- Closes the mouth of one stator slot, so that no wire of 0.8 mm can reach the rotor.
- Core: 24 slots, 120 long, between parallel teeth 3.4 wide. The mouth is 2.2 wide; the slot begins at radius 28.6.
- A film liner 0.25 thick covers the slot's sides and is open at the mouth. It stands out 3 mm at each end of the core.
- The rotor's surface turns at radius 27.15.
- It is pushed in lengthwise with the coils, then varnished with them.
- Insulates 400 V; lies in warm oil.
- 48,000 a year.

A flat strip would leave a gap at each edge of the liner, where a wire could touch the tooth. I make the wedge a cup instead: a round crown towards the mouth, and two legs 3 mm long that lap the inside of the liner.

Polyester film insulates well at this thickness and is cheap to cut. At 48,000 a year a steel-rule die cuts the blanks, and a heated former cups them with a single round fold.

The film is 0.35 thick, stiffer than the liner, because it is pushed in over the full length. The crown's outer radius is 2, which fits between the lined teeth. It reaches in to radius 28.3 and stays about 1.1 mm clear of the rotor.

At 126 long it ends flush with the liner, 3 mm beyond the core at each end, where the wires bend over the edge.

The part in build123d (millimetres):

```python
"""Slot wedge. Shuts the mouth of a slot over its wires."""

import math
from build123d import *

STACK_L = 120
SLOTS = 24
TOOTH_W = 3.4
SLOT_HALF = math.pi / SLOTS
LINER_T = 0.25
LINER_CUFF = 3
LINER_L = STACK_L + 2 * LINER_CUFF
WEDGE_T, WEDGE_R, WEDGE_LEG = 0.35, 2, 3  # a cup, whose legs lap those of the liner
WEDGE_CENTRE_R = (TOOTH_W / 2 + LINER_T + WEDGE_R) / math.sin(SLOT_HALF)
WEDGE_END_R = WEDGE_CENTRE_R - WEDGE_R * math.sin(SLOT_HALF) + WEDGE_LEG * math.cos(SLOT_HALF)


def wedge_outline(radius):
    """A round crown toward the mouth of the slot on +x, and two legs along its teeth."""
    sin, cos = math.sin(SLOT_HALF), math.cos(SLOT_HALF)
    x, y = WEDGE_CENTRE_R - radius * sin, radius * cos
    tip = y + (WEDGE_END_R - x) * sin / cos
    with BuildSketch() as cup:
        with BuildLine():
            Polyline((x, -y), (WEDGE_END_R, -tip), (WEDGE_END_R, tip), (x, y))
            ThreePointArc((x, y), (WEDGE_CENTRE_R - radius, 0), (x, -y))
        make_face()
    return cup.sketch


with BuildPart() as wedge:
    with BuildSketch(Plane.XY.offset(-LINER_CUFF)):
        add(wedge_outline(WEDGE_R))
        add(wedge_outline(WEDGE_R - WEDGE_T), mode=Mode.SUBTRACT)
    extrude(amount=LINER_L)

result = wedge.part
```
